The base of a benchtop robot is open between its bottom plate and its deck. The skirt closes the front and both sides. A technician must be able to take it off with the deck, and the arm on it, left in place.

Datum: the centre of the front's half circle, y to the rear, z = 0 on the lower rebate's floor.

- Both plates have a rebate wall of 411.7 radius round the front, which runs straight back along the sides at x = ±411.7. The rebates' floors are 213 apart.
- The deck's edge is at 415; the skirt may not stand proud of it.
- Corner posts have side faces at x = ±412, with M4 threads at y = 274.5, z = 36.5 and 176.5.
- The rear panel begins at y = 287.
- It needs a place for an M4 earth screw.
- Wiped with alcohol; 25 a year.

To come off under a fixed deck the skirt has to slide forward, so it is an open U with nothing turned in at its edges. It is 2 mm 5052 sheet, about 1,870 mm long when flat, cut by laser. The front is rolled to 414 mm outside radius and the whole is powder coated, except inside round the earth screw's hole.

Its inside lies 0.3 mm off the rebates' walls, and its outside stays 1 mm behind the deck's edge. At 211.5 mm high it has 1.5 mm of headroom, so it slides without jamming. The sides end at y = 286, 1 mm short of the rear panel.

Two screws a side hold it. Their holes are slots, 3 mm long between centres and lying front to back, so that the skirt can be drawn tight against both walls before the screws are closed. A 4.5 mm hole in the left side takes the earth screw.

The part in FreeCAD (millimetres):

```python
"""Skirt. Its slots let it be drawn tight into both rebates. It slides off forward, and lays the balance, the laser and the cameras open; deck and arm stay as they were taught."""

import FreeCAD as App
import Part
from FreeCAD import Vector

POST_D = 25
SKIRT_R, SKIRT_T, SKIRT_H, SKIRT_END, SKIRT_SLOT, SKIRT_BACK = 414, 2, 211.5, 286, 3, 287
REBATE_DEEP = 2.5  # round the bottom plate and under the deck: the skirt lies against their walls, with 1.5 of headroom
PANEL_SCREW_Z = (34, 174)
SKIRT_STUD = (25, 110)
RIGHT = Vector(1, 0, 0)
CLEAR = {3: 3.4, 4: 4.5, 5: 5.5, 6: 6.6}


def slot_face(x, y, z, length, d):
    """Slot along y, in the plane square to x; length is between the centres."""
    r, h = d / 2, length / 2
    a, b = Vector(x, y - h, z - r), Vector(x, y + h, z - r)
    c, e = Vector(x, y + h, z + r), Vector(x, y - h, z + r)
    return Part.Face(Part.Wire([
        Part.LineSegment(a, b).toShape(),
        Part.Arc(b, Vector(x, y + h + r, z), c).toShape(),
        Part.LineSegment(c, e).toShape(),
        Part.Arc(e, Vector(x, y - h - r, z), a).toShape(),
    ]))


CORNER_POST_Y = SKIRT_BACK - POST_D / 2

inner = SKIRT_R - SKIRT_T
profile = Part.Wire([
    Part.Arc(Vector(-SKIRT_R, 0, 0), Vector(0, -SKIRT_R, 0), Vector(SKIRT_R, 0, 0)).toShape(),
    Part.LineSegment(Vector(SKIRT_R, 0, 0), Vector(SKIRT_R, SKIRT_END, 0)).toShape(),
    Part.LineSegment(Vector(SKIRT_R, SKIRT_END, 0), Vector(inner, SKIRT_END, 0)).toShape(),
    Part.LineSegment(Vector(inner, SKIRT_END, 0), Vector(inner, 0, 0)).toShape(),
    Part.Arc(Vector(inner, 0, 0), Vector(0, -inner, 0), Vector(-inner, 0, 0)).toShape(),
    Part.LineSegment(Vector(-inner, 0, 0), Vector(-inner, SKIRT_END, 0)).toShape(),
    Part.LineSegment(Vector(-inner, SKIRT_END, 0), Vector(-SKIRT_R, SKIRT_END, 0)).toShape(),
    Part.LineSegment(Vector(-SKIRT_R, SKIRT_END, 0), Vector(-SKIRT_R, 0, 0)).toShape(),
])
skirt = Part.Face(profile).extrude(Vector(0, 0, SKIRT_H))

# post slots, each through both sides
start = -SKIRT_R - SKIRT_T
holes = [slot_face(start, CORNER_POST_Y, REBATE_DEEP + z, SKIRT_SLOT, CLEAR[4]).extrude(RIGHT * (-2 * start))
         for z in PANEL_SCREW_Z]
# earth, through the left side only
holes.append(Part.makeCylinder(CLEAR[4] / 2, 3 * SKIRT_T, Vector(start, *SKIRT_STUD), RIGHT))

result = skirt.cut(holes)
Part.show(result)
```
